On the aluminium deck of a microplate shaker, which heats from 20 to 60 °C, this part closes the rear end of a nest for one SBS plate (127.76 x 85.48 mm, ±0.25, with a flange 6.1 mm high that starts 0.9 mm below the deck's top), and keeps the plate from moving sideways. Measured from the nest's middle, the front stop lies 64.2 mm forward and the deck ends 71 mm to the rear; two bowed strip springs, 7 mm wide and 6.2 mm high, stand 24.5 mm either side and reach back to 69.5 mm, with 12 x 1.8 x 0.2 mm feet on the deck from 66.3 to 68.1 mm that must be held down. Two countersunk thread-forming screws, 3 x 12 mm, come up through the 6 mm deck to hold the part, 48 mm either side of the nest's middle and 65.3 mm to the rear. Each spring pushes with 4.3 N, or about 8 N with the plate pushed right back, fingers need the plate's long sides, the next nest is 107.5 mm away, everything is wiped with 70% ethanol, and the yearly need is 3,000.

The rail has to locate a plate that varies, and house the two springs that take up the slack. Its face stands 64.2 mm from the middle, so the nest is 128.4 mm long and the largest plate, 128.01 mm, still drops in. Corner posts 86.2 mm apart hold the plate sideways. They reach only about 4 mm along its long sides, which leaves the rest to the fingers.

I mould it in PBT with 30% glass, which expands about as the aluminium does. Between its two screws, 96 mm apart, the deck grows 96 x 23e-6 x 40 = 0.09 mm.

Each spring stands in a window 8 mm wide, whose back wall supports its heel. A recess 0.2 mm deep and 12.4 mm wide crosses the window and traps the foot on the deck, so the spring needs no fastener.

The rail is 8 mm high, which covers flange and springs. Channels from below leave walls of about 1.9 mm in the 6.8 mm bar, against sink marks, and the mould needs no slide.

CAD program (CadQuery, mm):

```python
"""Rear rail."""

import cadquery as cq

DECK = (212, 142, 6)
DECK_R = 4
NEST = (86.2, 128.4)
RAIL_L, RAIL_H, POST_Y, RAIL_HOLE = 106, 8, 59.5, (48, 65.3)
SPRING_X, SPRING_W, SPRING_T, SPRING_Y, WING = 24.5, 7, 0.2, 66.3, (12, 1.8)
SPRING_BACK = 69.6


def rail_body():
    """One end of an SBS nest, drawn about the nest's middle: a bar with two corner posts."""
    back = DECK[1] / 2
    return (
        cq.Workplane("XY")
        .moveTo(-RAIL_L / 2, POST_Y)
        .lineTo(-NEST[0] / 2, POST_Y)
        .lineTo(-NEST[0] / 2, NEST[1] / 2)
        .lineTo(NEST[0] / 2, NEST[1] / 2)
        .lineTo(NEST[0] / 2, POST_Y)
        .lineTo(RAIL_L / 2, POST_Y)
        .lineTo(RAIL_L / 2, back - DECK_R)
        .tangentArcPoint((-DECK_R, DECK_R))
        .lineTo(-RAIL_L / 2 + DECK_R, back)
        .tangentArcPoint((-DECK_R, -DECK_R))
        .close()
        .extrude(RAIL_H, taper=2)
        .faces(">Z")
        .edges()
        .chamfer(0.8)
    )


def core(points, length, width, radius):
    """Drafted cores with rounded corners, centred on the points."""
    outline = cq.Sketch().rect(length, width).vertices().fillet(radius)
    return cq.Workplane("XY").pushPoints(points).placeSketch(outline).extrude(RAIL_H - 1.8, taper=1)


def rail(channels):
    """The rail cored from below between each pair of x, with its two screw holes."""
    body = rail_body()
    for a, b in channels:
        body = body.cut(core([((a + b) / 2, (NEST[1] + DECK[1]) / 4)], b - a, 3, 0.8))
    body = body.cut(core([(s * RAIL_HOLE[0], POST_Y + 2.1) for s in (-1, 1)], 6.4, 1.4, 0.6))
    holes = (
        cq.Workplane("XY")
        .pushPoints([(s * RAIL_HOLE[0], RAIL_HOLE[1]) for s in (-1, 1)])
        .circle(2.6 / 2)
        .extrude(RAIL_H - 1.4)
    )
    return body.cut(holes)


near, far = SPRING_X - WING[0] / 2 - 0.8, SPRING_X + WING[0] / 2 + 0.8

# the spring's heel bears on the window's back
windows = (
    cq.Workplane("XY")
    .pushPoints([(s * SPRING_X, SPRING_BACK - 8 / 2) for s in (-1, 1)])
    .rect(SPRING_W + 1, 8)
    .extrude(RAIL_H - 1.3, taper=1)
)

# traps the spring's foot on the deck
feet = (
    cq.Workplane("XY")
    .pushPoints([(s * SPRING_X, SPRING_Y + WING[1] / 2) for s in (-1, 1)])
    .rect(WING[0] + 0.4, WING[1] + 0.2)
    .extrude(SPRING_T)
)

result = rail([(-44, -far), (-near, near), (far, 44)]).cut(windows).cut(feet)
```
